Pupils change the length of a robot arm by adding or removing these. Each of its two links has room for 12 mm of them, and we want steps of 5 mm or less.

They are stacked between two brackets, each about 25 x 38 mm. Four long M2 screws at (±8, ±8) mm from the middle clamp the stack. One bracket has lips 1.2 mm high and 25.2 mm apart that should locate the first spacer across its 25 mm width. Its web also has M2 holes at (±8, ±16), (±8, 0) and (0, ±8), and a central cable opening, 8 mm round with a 6 x 9.6 mm slot. Keep all of these usable through the stack.

The joint bends with up to 1.5 N m across the 16 mm between screws. The arm is over its weight aim, so grams count. 12,000 a year.

Three spacers of 4 mm fill the 12 mm and give the steps asked for. The outline is 25 x 38 mm, so a spacer, narrowed by its draft, drops between the lips with 0.4 mm to spare, and all twelve holes and the cable opening go right through.

Bending presses the stack together on one side and loads the two screws on the other with 1,500 / 16 / 2 = 47 N each. Solid plastic is needed only round the screws. Between them, ten pockets from one face leave a 1.5 mm floor and together take about 0.7 g out of each spacer. They also keep the sections more even, which shortens cooling and limits sink marks on faces that must stack flat.

At 12,000 a year a mould pays easily. This one is a plain two-plate tool without slides: pockets, holes and opening all draw along the thickness, and the sides have 2° of draft.

The model, in FreeCAD:

```python
"""Spacer."""

import math

import FreeCAD as App
import Part
from FreeCAD import Vector

GRID = 8  # hole grid of horns, brackets and spacers
M2_HOLE = 2.2
DRAFT = 0.6
SIDES = (-1, 1)
FRAME_HALF, FRAME_LONG = 12.5, 19  # half sizes of webs and spacers
OPENING_D, OPENING_W, OPENING_L = 8, 6, 9.6
SPACER_T = 4
SPACER_CORNER = 4.5
SPACER_FLOOR = 1.5
SPACER_EDGE = 0.25
SIDE_POCKET, SIDE_POCKET_AT, END_POCKET, END_POCKET_AT, POCKET_R = (5.4, 3.2), 8.3, (8.4, 7), 14, 0.7
HORN_HOLES = [(GRID, 0), (0, GRID), (-GRID, 0), (0, -GRID)]
STACK_HOLES = [(sx * GRID, sy * GRID) for sx in SIDES for sy in SIDES]
WEB_HOLES = STACK_HOLES + [(sx * GRID, sy * 2 * GRID) for sx in SIDES for sy in SIDES] + HORN_HOLES


def both_halves(points):
    """An outline from its half on +y, which runs from -x to +x."""
    return [(x, -y) for x, y in points] + points[::-1]


def polygon(points, z):
    corners = [Vector(x, y, z) for x, y in points]
    return Part.makePolygon(corners + corners[:1])


def spacer_outline(inset, z):
    """The outline of the spacer, moved inwards by inset."""
    x, y = FRAME_HALF - inset, FRAME_LONG - inset
    corner = SPACER_CORNER - inset * (2 - math.sqrt(2))
    half = [(-x, y - corner), (corner - x, y), (x - corner, y), (x, y - corner)]
    return polygon(both_halves(half), z)


def rounded_rectangle(width, length, radius, z):
    x, y = width / 2 - radius, length / 2 - radius
    arcs = []
    for i, (cx, cy) in enumerate([(x, y), (-x, y), (-x, -y), (x, -y)]):
        angles = [math.radians(90 * i + a) for a in (0, 45, 90)]
        arcs.append([Vector(cx + radius * math.cos(a), cy + radius * math.sin(a), z) for a in angles])
    edges = []
    for i, arc in enumerate(arcs):
        edges.append(Part.Arc(*arc).toShape())
        edges.append(Part.LineSegment(arc[2], arcs[(i + 1) % 4][0]).toShape())
    return Part.Wire(edges)


def tapered_pocket(width, length, radius, depth):
    """A rounded pocket down from the top, 1 degree narrower towards its floor."""
    inset = depth * math.tan(math.radians(1))
    top = rounded_rectangle(width, length, radius, SPACER_T)
    floor = rounded_rectangle(width - 2 * inset, length - 2 * inset, radius - inset, SPACER_T - depth)
    return Part.makeLoft([floor, top], True, True)


def cable_opening():
    inset = SPACER_T * math.tan(math.radians(1))
    slot = tapered_pocket(OPENING_W, OPENING_L, 0.5, SPACER_T)
    bore = Part.makeCone(OPENING_D / 2 - inset, OPENING_D / 2, SPACER_T)
    bore.rotate(Vector(0, 0, 0), Vector(0, 0, 1), 90)  # seam inside the slot
    return slot.fuse(bore)


spacer = Part.makeLoft([spacer_outline(SPACER_T * math.tan(math.radians(2)), 0),
                        spacer_outline(0, SPACER_T)], True, True)
spacer = spacer.makeChamfer(SPACER_EDGE, [e for e in spacer.Edges if e.CenterOfMass.z < 0.01])
spacer = spacer.cut(cable_opening())

hole_top = M2_HOLE / 2 + SPACER_T * math.tan(math.radians(DRAFT))
cuts = [Part.makeCone(M2_HOLE / 2, hole_top, SPACER_T, Vector(x, y, 0)) for x, y in WEB_HOLES]

# pockets between the ribs
side_pocket = tapered_pocket(*SIDE_POCKET, POCKET_R, SPACER_T - SPACER_FLOOR)
end_pocket = tapered_pocket(*END_POCKET, POCKET_R, SPACER_T - SPACER_FLOOR)
for sx in SIDES:
    for row in (-1.5, -0.5, 0.5, 1.5):
        cuts.append(side_pocket.translated(Vector(sx * SIDE_POCKET_AT, row * GRID, 0)))
for sy in SIDES:
    cuts.append(end_pocket.translated(Vector(0, sy * END_POCKET_AT, 0)))

result = spacer.cut(cuts).removeSplitter()
Part.show(result)
```
